A spraying drone's battery is strapped on top of its hatch and changed many times a day. This is the platform it stands on. The datum is the hatch's centre, with y along the battery.

- Battery: 82 mm wide, 210 mm long and 2.9 kg, with a soft skin that must not touch screw heads or sharp edges.
- A foam pad, 70 x 176 x 2 mm, is glued on top.
- Four M3 screws at x = ±20, y = ±78 mm hold it to the hatch, on spacers 2 mm high.
- Two straps, 16 mm wide and 1.5 mm thick, run beneath it at y = ±48 mm and up the battery's sides.
- It presses down with up to 90 N in a hard climb.
- Spray, rain and fertiliser reach it.
- 150 a year.

The platform has to be flat on top and leave the straps free below. I rout it from 2.5 mm phenolic laminate, which does not corrode and does not conduct beside the pack.

It is 82 mm wide, the same as the battery, so the straps rise straight up its sides. Its length is 176 mm, to match the pad. The pack overhangs 17 mm at each end. The corners are rounded to 6 mm.

The straps are drawn tight round the lower long edges many times a day. Square edges would chafe them through and let the pack go, so the edges have a 1 mm radius, top and bottom. That leaves 0.5 mm of the thickness straight between the two. The rounding runs on round the corners and the ends, so one cutter follows the whole outline on each face.

The four holes are countersunk to 6.72 mm, so the heads lie flush under the foam. The cone takes 1.7 mm of the thickness, so 2 mm sheet would leave only 0.3 mm under it.

Under load the tray may sag, but at the straps it has only 0.5 mm of room above the hatch. It then rests on the hatch through them. The middle, between the straps, sags about 1 mm in all under 90 N and stays clear of the hatch, 2 mm below.

CAD program (build123d, mm):

```python
"""Battery tray. The origin is the centre of its underside, 2 mm above the hatch; the battery's side is up."""

from build123d import *

CLEAR = {3: 3.4, 4: 4.5, 5: 5.5}
SINK_D = 6.72  # head of an ISO 10642 M3
BATTERY = (82, 210, 80)
BATTERY_PAD = (70, 176, 2)
BATTERY_TRAY_T = 2.5
BATTERY_TRAY_ROUND = 1  # the straps bend round the long edges
BATTERY_SCREWS = [(x, y) for x in (-20, 20) for y in (-78, 78)]

with BuildPart() as tray:
    with BuildSketch():
        RectangleRounded(BATTERY[0], BATTERY_PAD[1], 6)
    extrude(amount=BATTERY_TRAY_T)
    fillet(tray.edges().filter_by(Axis.Z, reverse=True), BATTERY_TRAY_ROUND)  # the whole outline, top and bottom
    with Locations(*[(x, y, BATTERY_TRAY_T) for x, y in BATTERY_SCREWS]):
        CounterSinkHole(CLEAR[3] / 2, SINK_D / 2, counter_sink_angle=90)

result = tray.part
```
